Behind a 16 mm round window in a robot's forearm lid lies the edge of the wrist's pivot pin. The window has to be closed in use and opened with a small key when the wrist is serviced.

- The lid is flat there, 3.5 mm thick and made of printed plastic.
- Around the window's centre the lid has three pilot holes for 2.2 mm plastic screws, at a radius of 11.5 mm, 120° apart.
- No load beyond a knock; dust should stay out.
- Boxes slide along this face, so nothing should catch.
- The lid is lacquered matt black, and this part should not stand out on it.
- Each robot has two, which makes 80 a year.

This is a 30 mm disc, 2.5 mm thick, printed in the same kind of resin as the lid and lacquered with it, so the colour and gloss match. It can share a print run with other covers.

The diameter follows from the screws. Their 4 mm heads lie in counterbores 4.8 mm wide, which reach a radius of 13.9 mm, and the disc's edge at 15 mm leaves 1.1 mm outside them. It also overlaps the window by 7 mm all round, which keeps dust out without a seal.

The screws are 4.5 mm long. Through the 0.9 mm of cap under their heads they reach 3.6 mm down, so they use the lid's whole thickness. Screws of 6.5 mm would stand 2.1 mm out behind it. The underside is flat and the cap has no spigot, since the three screws place it well enough. The outer edge has a 2 mm chamfer, so that boxes ride up over the cap: only 0.5 mm of the edge is upright, where a chamfer of 0.6 mm would leave 1.9 mm to catch them. On a plain face the screws' rounded heads would stand 1.6 mm proud and catch them too, so the counterbores are 1.6 mm deep and the heads end level with the face. The chamfer cuts into the counterbores' outer sides, but the heads stay below it.

The part in FreeCAD (millimetres):

```python
"""Wrist cap."""

import FreeCAD as App
import Part
from FreeCAD import Vector

CLEAR = 2.6
COUNTERBORE = 4.8

WRIST_CAP_D = 30
WRIST_CAP_T = 2.5
WRIST_CAP_GRIP = 0.9  # left under the screws' heads, which end level with the face

cap = Part.makeCylinder(WRIST_CAP_D / 2, WRIST_CAP_T)
rim = [e for e in cap.Edges if isinstance(e.Curve, Part.Circle) and e.CenterOfMass.z > WRIST_CAP_T / 2]
cap = cap.makeChamfer(2, rim)  # boxes ride up the chamfer

hole = Part.makeCylinder(CLEAR / 2, WRIST_CAP_GRIP + 1, Vector(11.5, 0, -0.01))
hole = hole.fuse(Part.makeCylinder(COUNTERBORE / 2, 2, Vector(11.5, 0, WRIST_CAP_GRIP)))
cap = cap.cut([hole.rotated(Vector(0, 0, 0), Vector(0, 0, 1), 120 * k) for k in range(3)])

result = cap.removeSplitter()
Part.show(result)
```
